- Carries a finger's push from the roof of a small drone to a switch on the circuit board below.
- Datum: axis of the roof hole, with heights z in the hull.
- Roof: 9.5 mm hole, underside at z 44.4, outer face at about z 46.2. The roof is lowered over the button after the button is on its switch.
- Switch plunger: 3.0 mm round over its top 3.5 mm, tip at z 43.3, travel 0.25 mm, 1.6 N to click.
- The button must not fall out or rattle loose, and must show what it does.
- Push: 5 N.
- Quantity: 200,000 a year.

The roof comes down last, so the button can be wider than its hole below the roof and needs no clip. I mould it in ABS with a 9.2 mm head in the 9.5 mm hole and an 11 mm flange under it. The flange top lies at z 44.1, 0.3 mm below the roof, so the roof never holds the switch pressed.

A 5 mm stem in the middle has a socket 2.95 mm wide and 3 mm deep. It presses onto the 3.0 mm plunger with 0.05 mm of grip, and a chamfer at its mouth finds the plunger. The 5 N push goes straight down the stem.

Round the stem the head is hollow, with a 1.2 mm top, and a narrower hole cores the stem above the plunger. Both lessen the sink in the visible face but don't prevent it: the cored stem still meets the 1.2 mm top with a wall of 1.45 mm, where about 0.7 mm is the most that stays hidden. Before the mould is cut, the stem must be thinned to 4.4 mm and its 2.95 mm bore run up to the top, with a 0.7 mm rib across the bore to stop the plunger at z 43.3. The top stands at z 46.2, level with the roof, so it is hard to press by accident. The on-off sign is sunk 0.2 mm. The piece is painted after moulding.

The model, in CadQuery:

```python
"""Power button."""

import cadquery as cq

BUTTON_D = 9.2
BUTTON_SEAT_Z = 44.4
BUTTON_PLAY = 0.3
BOARD_Z, BOARD_T = 29.5, 0.8
BOARD_TOP = BOARD_Z + BOARD_T
PLUNGER_D, PLUNGER_H = 3, 13


def make_power_button():
    top, r, seat, plunger = 46.2, BUTTON_D / 2, BUTTON_SEAT_Z - BUTTON_PLAY, BOARD_TOP + PLUNGER_H
    button = (
        cq.Workplane("XZ")
        .polyline([(0, plunger - 3), (2.45, plunger - 3), (2.5, top - 1.2), (r - 1, top - 1.2), (r - 0.95, seat - 0.9), (r + 0.9, seat - 0.9), (r + 0.9, seat), (r, seat), (r, top), (0, top)])
        .close()
        .revolve(360, (0, 0), (0, 1))
        .faces(">Z")
        .edges()
        .fillet(0.2)
    )

    # a socket that is pressed on the switch's plunger
    socket_r, mouth_r, relief_r = (PLUNGER_D - 0.05) / 2, (PLUNGER_D + 0.6) / 2, (PLUNGER_D - 0.9) / 2
    socket = (
        cq.Workplane("XZ")
        .polyline([
            (0, plunger - 3),
            (mouth_r, plunger - 3),
            (socket_r, plunger - 3 + mouth_r - socket_r),
            (socket_r, plunger),
            (relief_r, plunger),
            (relief_r, top - 1.2),
            (0, top - 1.2),
        ])
        .close()
        .revolve(360, (0, 0), (0, 1))
    )

    # the on-off sign, sunk in the face
    face = cq.Workplane("XY", origin=(0, 0, top))
    gap = face.center(0, 2.5).rect(1.8, 2).extrude(-0.2)
    bar = face.center(0, 1.6).rect(0.6, 3.4).extrude(-0.2)
    sign = face.circle(2.9).circle(2.3).extrude(-0.2).cut(gap).union(bar)

    return button.cut(socket).cut(sign)


result = make_power_button()
```
